Two M6 cap screws hold a welding torch's sensor to an earthed aluminium post, and the screws are live. Each needs a part that insulates it from the post along its whole length and under its head. The post has a seat 18 mm in diameter and 11 mm deep, then a 9 mm hole through the last 9 mm. A 3 mm insulating sheet with a 9 mm hole follows, then the sensor. Under the screw's head lies a washer 12 mm across and 1.6 mm thick. A rubber plug for a 13 mm hole, 3 mm thick, will close the opening against spatter. The part must carry the screw's clamping force while warm. With two in each robot, 3,000 are used a year.

A cup with a stem insulates head and shank in one piece, with no joint for dust to bridge. It is turned from phenolic rod, which stands the clamping load better than a soft plastic.

The cup is 17.8 mm outside and 13 mm inside, which suits the washer and the plug. Its floor is 3 mm thick and carries the clamp force. Each kilonewton from the screw presses on 73.5 mm² under the washer, 13.6 MPa. Only 49.5 mm² of that has the post behind it, outside the 9 mm hole, and there the pressure can reach 20 MPa. At the 10 Nm that is usual for M6 in steel, the screw would pull about 9 kN, press with 180 MPa and crush the floor. It is therefore tightened to 2 Nm only, which gives about 1.8 kN and 36 MPa, and set in thread locker, as so light a pull won't keep it from shaking loose.

The cup is 12 mm deep. Washer and head take 7.6 mm and the plug 3 mm, so 1.4 mm stays free. Its rim then stands 4 mm proud of the post, which lengthens the way from the screw to earthed metal.

The stem is 8.8 mm outside with a 6.5 mm bore. It runs 11.7 mm past the floor, through post and sheet, and ends 0.3 mm before the sensor. The screw therefore clamps the floor, and never the thin stem.

CAD program (FreeCAD, mm):

```python
"""Torch bush."""

import math

import FreeCAD as App
import Part
from FreeCAD import Vector


def corners(profile):
    """The points (r, z) of a turned profile; a third number at a point is its chamfer."""
    points = []
    for before, p, after in zip(profile[-1:] + profile, profile, profile[1:] + profile[:1]):
        if len(p) == 2:
            points.append(p)
            continue
        for q in (before, after):
            share = p[2] / math.dist(p[:2], q[:2])
            points.append((p[0] + (q[0] - p[0]) * share, p[1] + (q[1] - p[1]) * share))
    return points


def turned(profile):
    """Half the section of a piece that is revolved about z."""
    points = [Vector(r, 0, z) for r, z in corners(profile)]
    return Part.Face(Part.makePolygon(points + points[:1]))


POST_X = (84, 104)
PAD_THICK = 3
CUP_D = 18
CUP_BORE = 13
CUP_DEPTH = 12
CUP_FLOOR = 3
CUP_STEM = 9
CUP_X = 92
# Tightened to 2 Nm only, in thread locker: the usual 10 Nm would crush the cup's floor
SENSOR_BOLTS_GRIP = POST_X[1] + PAD_THICK - CUP_X
TORCH_BUSH = [(3.25, 0, 0.3), (CUP_BORE / 2, 0), (CUP_BORE / 2, -CUP_DEPTH, 0.3), (CUP_D / 2 - 0.1, -CUP_DEPTH, 0.3), (CUP_D / 2 - 0.1, CUP_FLOOR, 0.3), (CUP_STEM / 2 - 0.1, CUP_FLOOR),
              (CUP_STEM / 2 - 0.1, SENSOR_BOLTS_GRIP - 0.3, 0.3), (3.25, SENSOR_BOLTS_GRIP - 0.3)]

result = turned(TORCH_BUSH).revolve(Vector(0, 0, 0), Vector(0, 0, 1), 360)
Part.show(result)
```
